- Spindle of an optical encoder: it carries a glass disc and is driven by a motor at up to 2000 rpm.
- Datum: rear face of the rear bearing and the axis; z rearward.
- Two ball bearings, 8 mm bore, at z = -5 to 0 and -13 to -8. The inner ring's rim is 10.6 mm across; nothing else on the bearing may be touched.
- Coupling: 8 mm bore, from z = -22 to -16, with an M3 set screw at -19.
- Glass disc: 46 mm across, 12 mm hole, 1 mm thick, front face at z = 3. It must run true.
- A sensor board, 0.8 mm thick, lies on z = 0 from 12 mm off the axis outward; a second board closes the space at z = 9.
- 2,000 a year; up to 98 °C, no lubrication.

The disc's centring and wobble go straight into the reading, so bearing stem and disc seat belong to one piece. I use 303 stainless: it cuts cleanly and does not rust in the bearings. The stem is turned and its flat milled while still on the bar; then the disc's seat is turned true to the stem.

The stem is 7.98 mm, a sliding fit for bonding into the bearings. A collar 10.4 mm across and 1 mm high meets only the inner ring. Above it a table 20 mm across and 2 mm thick lifts the disc to z = 3 and stays 2 mm clear of the sensor board. An 11.9 mm boss only guides the glass on: in the 12 mm hole the disc can still sit 0.05 mm off the axis, which at the track's radius of 20 mm misreads by 0.14°. So the track is trued to the turning stem under a microscope before the bond sets.

The last 6 mm of the stem has a flat 3.5 mm from the axis, so the set screw seats squarely and its burr cannot jam the coupling.

The model, in FreeCAD:

```python
"""Encoder shaft."""

import math
import FreeCAD as App
import Part
from FreeCAD import Vector

STUB_D = 7.98
STUB_L = 6
STUB_FLAT = 3.5
SPINDLE_L, SPINDLE_COLLAR_D, SPINDLE_COLLAR_L, TABLE_D, TABLE_T, BOSS_D, BOSS_L = 22, 10.4, 1, 20, 2, 11.9, 2


def chamfered(profile):
    """A turned contour of (radius, z) corners; a third number is that corner's chamfer."""
    points = []
    for k, corner in enumerate(profile):
        if len(corner) == 2:
            points.append(corner)
            continue
        for other in (profile[k - 1], profile[(k + 1) % len(profile)]):
            share = corner[2] / math.dist(corner[:2], other[:2])
            points.append(tuple(corner[i] + (other[i] - corner[i]) * share for i in (0, 1)))
    return points


def half_section(profile):
    points = [Vector(r, 0, z) for r, z in chamfered(profile)]
    return Part.Face(Part.makePolygon(points + points[:1]))


TABLE_Z = SPINDLE_COLLAR_L + TABLE_T
SPINDLE_STEM = [(0, -SPINDLE_L), (STUB_D / 2, -SPINDLE_L, 0.5), (STUB_D / 2, 0), (SPINDLE_COLLAR_D / 2, 0), (SPINDLE_COLLAR_D / 2, SPINDLE_COLLAR_L), (TABLE_D / 2, SPINDLE_COLLAR_L, 0.2), (TABLE_D / 2, TABLE_Z)]
SPINDLE_HEAD = [(0, TABLE_Z + BOSS_L), (BOSS_D / 2, TABLE_Z + BOSS_L, 0.3), (BOSS_D / 2, TABLE_Z), (TABLE_D / 2, TABLE_Z)]

spindle = half_section(SPINDLE_STEM + SPINDLE_HEAD[-2::-1]).revolve(Vector(0, 0, 0), Vector(0, 0, 1), 360)
# flat for the coupling's set screw
spindle = spindle.cut(Part.makeBox(STUB_D, STUB_D, STUB_L, Vector(-STUB_D / 2, STUB_FLAT, -SPINDLE_L)))

result = spindle
Part.show(result)
```
